Please design the main plate of a small four-wheel indoor robot. Everything else is screwed to it. Datum: plate centre, x forwards, y left.

- Motor brackets, underneath: M5 screws at x ±90 and ±120, y ±46 and ±76. They aim the wheels, so each must sit square within 0.5 degrees.
- Sensor arms, M3: (±21, ±77) and (±120, ±21).
- Controller, M3: (-29, -27), (-26.5, 42.5), (32, -35), (38, 42.5).
- Battery bracket, M3: (-52, -31.5), (-52, 36.5). Switch panel, M3: (91, ±21.5).
- Grommets for 17 mm holes: (-94, 0), (70, 0), (0, 58). Plugged spare 12 mm hole: (0, -58).

Stay within x ±145 and y ±95, clear of the wheels. The wheels stand at x ±105, y ±130, without springs. The robot weighs 3.8 kg and carries 3 kg more, at worst on two wheels. Each wheel can also push 20 N sideways at the floor, 82 mm below the plate. With one wheel on a 3 mm step, the others should stay down. We build 500 a year.

The plate has to be strong enough for 3 kg yet soft in twist, because nothing else lets the wheels follow the floor. A flat 5052-H32 sheet of 2.28 mm does both. On two wheels, 33 N acts 84 mm outside a bracket's inner screws and 20 N acts 82 mm below: 4.4 N m. If only 50 mm of sheet carried it, the stress would be 102 MPa. In twist, the bare plate gives about 5.6 mm across the track before a wheel of the empty robot lifts. The sheet is strong enough without folded edges, so there are none.

The outline is 260 x 174 mm with 1.5 mm corners. That leaves 10 mm from the outermost screw centres to the ends and 10 to 11 mm to the sides.

At each motor bracket two diagonal holes are 5.2 mm and the other two 5.5 mm. The close pair has 0.2 mm of play over 42 mm, about 0.3 degrees. The loose pair lets all four screws enter. Laser cutting makes every hole in one setting and needs no tool.

The part in CadQuery (millimetres):

```python
"""Deck."""

import math
import cadquery as cq

WHEELBASE = 210
LENGTH = 310
WIDTH = 320
GAUGE = 2.28
M3_CLEAR = 3.4
M5_CLEAR = 5.5
DECK_L = 260
DECK_W = 174
DECK_CORNER = 1.5
GROMMETS = [(-94, 0), (70, 0), (0, 58)]  # the third passes the sensor bus
GROMMET_HOLE = 17
BLIND_AT = (0, -58)
BLIND_HOLE = 12
M5_CLOSE = 5.2  # two diagonal holes at each corner set a motor bracket square, within 0.4 degrees
WHEELS = [("front left", 1, 1, "left", 55), ("front right", 1, -1, "right", 38), ("rear right", -1, -1, "left", 64), ("rear left", -1, 1, "right", 51)]
BRACKET_FACE = 89
BRACKET_SCREWS = 30
BRACKET_FIRST = 13
ARM_SCREWS = 42
ARM_SCREW_IN = 10
EYE_PROUD = 5
SIDE_FACE, END_FACE = WIDTH / 2 - EYE_PROUD, LENGTH / 2 - EYE_PROUD
SENSORS = [(0, SIDE_FACE, DECK_W / 2), (180, SIDE_FACE, DECK_W / 2), (90, END_FACE, DECK_L / 2), (270, END_FACE, DECK_L / 2)]
STACK_AT = (-34.5, -42.5)
CONTROLLER_HOLES = [(5.5, 15.5), (8, 85), (66.5, 7.5), (72.5, 85)]
WALL_AT = (-63, 2.5)
WALL_SCREW = 11
STRAP_PITCH = 68
PANEL_X = 102
PANEL_SCREW_IN, PANEL_SCREWS = 11, 43


def polar(r, angle):
    return r * math.cos(math.radians(angle)), r * math.sin(math.radians(angle))


def turned(point, angle):
    c, s = polar(1, angle)
    return point[0] * c - point[1] * s, point[0] * s + point[1] * c


def row(count, pitch):
    return [(k - (count - 1) / 2) * pitch for k in range(count)]


BRACKET_HOLES = [(x, BRACKET_FIRST + k * BRACKET_SCREWS) for x in row(2, BRACKET_SCREWS) for k in range(2)]
DECK_M5 = [(sx * WHEELBASE / 2 + x, sy * (BRACKET_FACE - y)) for _, sx, sy, *_ in WHEELS for x, y in BRACKET_HOLES]
DECK_CLOSE = [at for k, at in enumerate(DECK_M5) if k % 4 in (0, 3)]
DECK_ARMS = [turned((x, ARM_SCREW_IN - edge), turn) for turn, _, edge in SENSORS for x in row(2, ARM_SCREWS)]
DECK_POSTS = [(STACK_AT[0] + x, STACK_AT[1] + y) for x, y in CONTROLLER_HOLES]
DECK_WALL = [(WALL_AT[0] + WALL_SCREW, WALL_AT[1] + y) for y in row(2, STRAP_PITCH)]
DECK_PANEL = [(PANEL_X - PANEL_SCREW_IN, y) for y in row(2, PANEL_SCREWS)]

result = (
    cq.Workplane("XY")
    .rect(DECK_L, DECK_W)
    .extrude(GAUGE)
    .edges("|Z")
    .fillet(DECK_CORNER)
    .faces(">Z")
    .workplane(origin=(0, 0, 0))
    .pushPoints(DECK_CLOSE)
    .hole(M5_CLOSE)
    .pushPoints([at for at in DECK_M5 if at not in DECK_CLOSE])
    .hole(M5_CLEAR)
    .pushPoints(DECK_ARMS + DECK_POSTS + DECK_WALL + DECK_PANEL)
    .hole(M3_CLEAR)
    .pushPoints(GROMMETS)
    .hole(GROMMET_HOLE)
    .pushPoints([BLIND_AT])
    .hole(BLIND_HOLE)
)
```
